Please design the sun of the second planetary stage in a hand-held air tool. It drives three 18-tooth planets of module 0.6, shift +0.16, whose axes lie 8.7 mm from its own. They run in a fixed 47-tooth ring, and the stage must reduce 5.7 to 1.

The first stage's carrier turns the sun with 4.4 N m, in both directions, at up to 2,100 rpm. Take the carrier's front face as zero. The planets reach from 0.2 to 11.2 mm in front of it, and another carrier turns from 11.4 mm on. Our carrier is 6 mm thick. Its hole has ten tooth spaces, 6.97 mm across their bottoms and 5.7 mm across the lands between. Their flanks follow the sun's own profile, each space 0.03 mm narrower than the sun's tooth. A pinion turns 0.4 mm behind its back face. The sun must sit at a fixed depth. Lubrication is grease. 4,000 a year.

The ratio fixes ten teeth: 1 + 47/10 = 5.7. Ten teeth would be badly undercut at 20 degrees, so I shift the profile by +0.4. That also helps to fill the 8.7 mm centre distance, which is 0.3 mm over standard.

One pass of the hob cuts teeth along the whole 17 mm. The front 11 mm keeps its 7.5 mm tips and meshes with the planets. The rear 6 mm is topped to 7.0 mm and presses into the carrier's toothed hole. The taller teeth form the shoulder that sets the depth, and a taper at the end starts the press.

The flanks are highly stressed at this size, so the steel is 16MnCr5, case-hardened 0.12 mm deep to 60 HRC over a tough core. At the 4.98 mm root circle the twist gives 16 × 4,400 / (π × 4.98³) = 181 N/mm².

The part in build123d (millimetres):

```python
"""Sun gear. z runs back from its front end; the carrier's front face lies at z = 11."""

from collections import namedtuple
from math import acos, cos, pi, radians, sin, tan
from build123d import *

Stage = namedtuple("Stage", "planet_w pin_d carrier_t")
MODULE = 0.6
SUN_TEETH = 10
BACKLASH = 0.03
SUN_SHIFT = 0.4
SUN_D = 7.5
STAGES = FIRST, SECOND = Stage(6, 4, 6), Stage(11, 5, 7)
SPLINE_D = 7
SPLINE_BORE = 5.7


def steps(start, *rounds):
    """The outline of square steps, each given by its diameter and its end."""
    starts = [start, *[end for _, end in rounds]]
    return [row for (d, end), z in zip(rounds, starts) for row in ((d, z), (d, end))]


def half_section(outline):
    """What lies between a turned outline and its axis."""
    rows = [(0, outline[0][1]), *outline, (0, outline[-1][1]), (0, outline[0][1])]
    with BuildSketch(Plane.XZ) as section:
        with BuildLine():
            for (d0, z0, *_), (d1, z1, *radius) in zip(rows, rows[1:]):
                if radius:
                    RadiusArc((d0 / 2, z0), (d1 / 2, z1), -radius[0])
                elif (d0, z0) != (d1, z1):
                    Line((d0 / 2, z0), (d1 / 2, z1))
        make_face()
    return section.sketch


def turn(outline, mode=Mode.ADD, at=Location()):
    revolve(at * half_section(outline), Axis.Z.located(at), mode=mode)


def gear_outline(teeth, shift, thinning=BACKLASH, tip_d=None, root_d=None):
    """Involute teeth, one of them on +x."""
    pressure = radians(20)
    tip = (tip_d or MODULE * (teeth + 2 + 2 * shift)) / 2
    root = (root_d or MODULE * (teeth - 2.5 + 2 * shift)) / 2
    base = MODULE * teeth / 2 * cos(pressure)
    heel = root + 0.3 * MODULE if root < base else root  # where the root's rounding begins
    half_at_base = (pi / 2 + 2 * shift * tan(pressure) - thinning / MODULE) / teeth + tan(pressure) - pressure
    radii = [max(root, base) + (tip - max(root, base)) * k / 4 for k in range(5)]
    flank = [(r, half_at_base - tan(acos(base / r)) + acos(base / r)) for r in radii]
    with BuildSketch() as sketch:
        with BuildLine():
            for k in range(teeth):
                def point(r, angle):
                    return r * cos(2 * pi * k / teeth + angle), r * sin(2 * pi * k / teeth + angle)
                foot, top = flank[0][1], flank[-1][1]
                for side in (-1, 1):
                    Spline([point(r, side * angle) for r, angle in flank])
                    if root < base:
                        Line(point(heel, side * foot), point(base, side * foot))
                ThreePointArc(point(tip, -top), point(tip, 0), point(tip, top))
                ThreePointArc(point(heel, foot), point(root, pi / teeth), point(heel, 2 * pi / teeth - foot))
        make_face()
    return sketch.sketch


def sun_teeth():
    return gear_outline(SUN_TEETH, SUN_SHIFT, tip_d=SUN_D)


SUN_LENGTH = SECOND.planet_w + FIRST.carrier_t
SUN = [*steps(0, (SUN_D, SECOND.planet_w), (SPLINE_D, SUN_LENGTH - 0.9)), (SPLINE_BORE - 0.2, SUN_LENGTH)]  # the topped teeth are its spline, and the full ones its shoulder

with BuildPart() as sun:
    extrude(sun_teeth(), SUN_LENGTH)
    turn(SUN, Mode.INTERSECT)

result = sun.part
```
